- Seals and grips two 5 mm leads where they leave an actuator's housing, and takes their pull.
- The leads come with plugs up to 13.8 mm wide already fitted.
- Lead centres: 7.5 mm from the housing's front edge, 9 mm apart.
- It sits in a cover plate 1.9 mm thick, in a notch 12 mm deep and 16.4 mm high with R1 corners. The notch is open at the front edge.
- Behind the plate is a bay 27 mm high, or 20 mm between the screw bosses at its front. It starts 2 mm in from the front edge, behind the housing's wall, and is free for 10 mm of depth.
- Light oil mist, indoors; the leads don't flex in use.
- Needed: 1,500 a year.

Oil mist points to NBR. The shape needs a groove for the plate, so it is compression-moulded, with a loose side piece that forms the groove.

The plugs can't pass a 5 mm hole. Each hole is therefore slit to the edge that ends up deepest in the notch, with a widened mouth to start the lead. The slits are plain knife cuts, made after moulding, that take no rubber away. The rubber in the notch is 16.4 mm high, the same as the notch, so once the grommet is in the plate, the notch leaves them no room to open. Moulded slits 0.5 mm wide could each stay open by that much and let oil mist in beside the lead. The holes are 4.4 mm, 12% under the lead, and that squeeze grips it.

Outside, a lip 0.7 mm thick laps the plate by 1.2 mm. Inside, a block 5 mm thick does the same and gives the holes length to grip. The block starts 2 mm in from the front edge, so the housing's wall stops the grommet from sliding back out of the open notch.

The model, in CadQuery, which draws the knife cuts 0.01 mm wide so that they show:

```python
"""Grommet. z = 0 lies on the housing's end, and +z points out of it. The housing's front edge is at x = -51, and +x runs into the notch;
y is the height, with the notch's middle at y = 16. The finished leads are pressed in through the slits; the plate's notch, between the two lips,
then keeps the slits from spreading and takes the leads' pull."""

import cadquery as cq

BODY_FRONT = -51
WORM_Z = 16
BAY_FRONT = -49
PLATE_T = 1.9
LEAD_D, LEAD_Y, LEAD_SPAN = 5, -43.5, 9
LEAD_SQUEEZE = 0.6  # taken off the grommet's holes
GROMMET_H, GROMMET_PROUD, GROMMET_LIP, GROMMET_R = 16.4, 0.7, 1.2, 1
GROMMET_W, GROMMET_INSIDE, GROMMET_INSIDE_R = 12, 5, 3
SLIT_W, SLIT_MOUTH = 0.01, 1  # from each hole to the grommet's inner edge; knife cuts, made after moulding, with a width only to show them

LEAD_HOLES = [(LEAD_Y, WORM_Z + side * LEAD_SPAN / 2) for side in (1, -1)]

back, half = BODY_FRONT + GROMMET_W + GROMMET_LIP, GROMMET_H / 2 + GROMMET_LIP

grommet_notch = (
    cq.Workplane("XY", origin=(BODY_FRONT, WORM_Z, 0))
    .box(GROMMET_W, GROMMET_H, PLATE_T, centered=(False, True, False))
    .edges("|Z and >X")
    .fillet(GROMMET_R)
)
outside = (
    cq.Workplane("XY", origin=(BODY_FRONT, WORM_Z, PLATE_T))
    .box(back - BODY_FRONT, 2 * half, GROMMET_PROUD, centered=(False, True, False))
    .edges("|Z")
    .fillet(GROMMET_R)
)
inside = (
    cq.Workplane("XY", origin=(BAY_FRONT, WORM_Z, -GROMMET_INSIDE))
    .box(back - BAY_FRONT, 2 * half, GROMMET_INSIDE, centered=(False, True, False))
    .edges("|Z and <X")
    .fillet(GROMMET_INSIDE_R)
    .edges("|Z and >X")
    .fillet(GROMMET_R)
)

holes = (
    cq.Workplane("XY")
    .pushPoints(LEAD_HOLES)
    .circle((LEAD_D - LEAD_SQUEEZE) / 2)
    .extrude(GROMMET_INSIDE, both=True)
)
slits = (
    cq.Workplane("XY")
    .pushPoints([((y + back) / 2, z) for y, z in LEAD_HOLES])
    .rect(back - LEAD_Y, SLIT_W)
    .extrude(GROMMET_INSIDE, both=True)
)
mouths = (
    cq.Workplane("XY")
    .pushPoints([(back, z) for y, z in LEAD_HOLES])
    .polygon(4, 2 * SLIT_MOUTH)
    .extrude(GROMMET_INSIDE, both=True)
)

result = grommet_notch.union(outside).union(inside).cut(holes).cut(mouths).cut(slits)
```
